A treatment table's base needs a cross piece at its foot end, between two side rails. It anchors the lift actuator and guides two castor stems. Datum: base middle, centreline, floor; x is negative toward the foot.

- Rails: inner faces at y = ±155 mm, from z = 140 to 220.
- Two upright stem sleeves, 30 mm outside, z = 135 to 200, have their axes at x = -565, y = ±125. They are fixed to the piece's foot-side face.
- Two rocker lugs on the same face, at y = ±91, with their pivot at x = -565, z = 165.
- Each stem carries an upright tongue, 10 x 8 mm, at x = -535, y = ±111. Its top is at z = 169 and drops 17 mm. The piece must keep it from turning.
- The actuator's lug is on the head-side face: pin at x = -494, y = 70, z = 190, pushing up to 8 kN toward the foot.
- A return spring pulls 120 N on the underside at y = 55.
- Indoors, wiped with disinfectant; 400 a year.

The 8 kN push decides the section. It acts 70 mm off the centreline of a 310 mm span, so taken as simply supported the moment is 8,000 x 225 x 85/310 = 494 Nm. A 60 x 30 x 3 mm S235 tube, standing on edge, sees about 105 MPa, less than half its yield. Standing up, it also gives the sleeves and lugs a 60 mm face to be welded to.

The tube is 30 mm wide and centred on x = -535, so its foot-side face touches the sleeves and the tongues come up under its middle. They enter through two 16 mm holes in the lower wall only. A tongue measures 12.8 mm across its corners, so it slides freely but cannot turn far. At full drop its top is still over 3 mm above the wall's inner face. Round holes can simply be drilled.

The tube is sawn square to 310 mm, drilled in a jig, welded between the rails and powder coated with the base.

The model, in FreeCAD:

```python
"""Foot member, drawn about its own middle, which sits at x = -535, y = 0, z = 175 in the base; X here runs along the base's y."""

import FreeCAD as App
import Part
from FreeCAD import Vector

RAIL = (30, 80, 3, 4)
CROSS = (30, 60, 3, 4)
THICK = 8
RAIL_Y = 170
INSIDE = RAIL_Y - RAIL[0] / 2
STEM_Y = 125
STEM = 19.95
TONGUE_HOLE = 16
YOKE_Y = (STEM + THICK) / 2

SIDES = (-1, 1)  # near, far


def rounded_bar(length, width, height, radius):
    box = Part.makeBox(length, width, height, Vector(-length / 2, -width / 2, -height / 2))
    long_edges = [e for e in box.Edges if abs(e.tangentAt(e.FirstParameter).x) > 0.9]
    return box.makeFillet(radius, long_edges)


w, h, wall, r = CROSS
bore = rounded_bar(2 * INSIDE, w - 2 * wall, h - 2 * wall, r - wall)
member = rounded_bar(2 * INSIDE, w, h, r).cut(bore)

holes = [
    Part.makeCylinder(TONGUE_HOLE / 2, wall, Vector(s * (STEM_Y - YOKE_Y), 0, -h / 2))
    for s in SIDES
]

result = member.cut(holes)
Part.show(result)
```
